Where a robot's forearm rolls ±200°, its cable bundle twists. A clip must grip the bundle just before it enters the hollow roll axis, so that no twist reaches the plugs. This part carries the clip.

It stands on an upright aluminium plate, square to the roll axis. A socket fills the plate's middle, so only a strip from 11.3 to 27.5 mm beside the axis is free; it can be tapped M4. The bundle's centre must lie on the axis, 50 mm ahead of the plate. Fast-turning screws begin 62 mm ahead.

The clip is a bought rubber-lined one, 12 mm wide. Its M4 screw sits 16 mm above the bundle's centre, on a seat 11 mm to the side of it. The screw is driven from the clip's side, and nobody can hold a nut behind. Allow 30 N sideways. 400 a year.

Plate and clip seat stand square to each other, so an angle with one bend does the job: 2 mm DC01, laser-cut, bent and zinc-plated.

The foot is 16 mm long and fits the free strip. Its two M4 screws stand 18 mm apart and 11 mm from the corner, where their heads clear the bend.

The leg is 57 mm long. It puts the clip's screw 50 mm ahead of the plate and ends 5 mm short of the turning screws. Its face lies 11.3 mm beside the axis, which brings the bundle within 0.3 mm of the centre line. A clinch nut pressed into a 5.4 mm hole takes the clip's screw, since nobody can hold a loose one.

At 30 mm wide, the leg sees 30 N × 50 mm / 20 mm³ = 75 MPa at the bend, which soft sheet steel bears. The free corners are rounded to 4 mm.

The model, in FreeCAD:

```python
"""Elbow clip bracket.

The foot lies along Y, with the plate at x = 0, and the leg along X. z = 0 is the middle of the width; the roll axis runs at y = -11.3, z = -8.
"""

import FreeCAD as App
import Part
from FreeCAD import Vector

CLEAR = {3: 3.4, 4: 4.5, 5: 5.5, 6: 6.6, 8: 9, 10: 11, 12: 13.5}

SHEET = 2
# a bent bracket for a clip: its two lengths, and the holes in each, from its outer corner
foot, leg, screws, nut = 16, 57, [(11, -9), (11, 9)], (50, 8)
ANGLE_HALF, ANGLE_BEND, ANGLE_CORNER, CLINCH_HOLE = 15, 2, 4, 5.4


def block(inset):
    """The full block from the inset corner, with that corner rounded for the bend."""
    box = Part.makeBox(leg, foot, 2 * ANGLE_HALF, Vector(inset, inset, -ANGLE_HALF))
    corner = [e for e in box.Edges if e.CenterOfMass.distanceToPoint(Vector(inset, inset, 0)) < 0.001]
    return box.makeFillet(ANGLE_BEND + SHEET - inset, corner)


bracket = block(0).cut(block(SHEET))

short = [e for e in bracket.Edges if abs(e.Length - SHEET) < 0.001]
ends = [e for e in short if abs(e.CenterOfMass.x - leg) < 0.001 or abs(e.CenterOfMass.y - foot) < 0.001]
bracket = bracket.makeFillet(ANGLE_CORNER, ends)

holes = [Part.makeCylinder(CLEAR[4] / 2, SHEET, Vector(0, y, z), Vector(1, 0, 0)) for y, z in screws]
holes.append(Part.makeCylinder(CLINCH_HOLE / 2, SHEET, Vector(nut[0], 0, nut[1]), Vector(0, 1, 0)))

result = bracket.cut(holes)
Part.show(result)
```
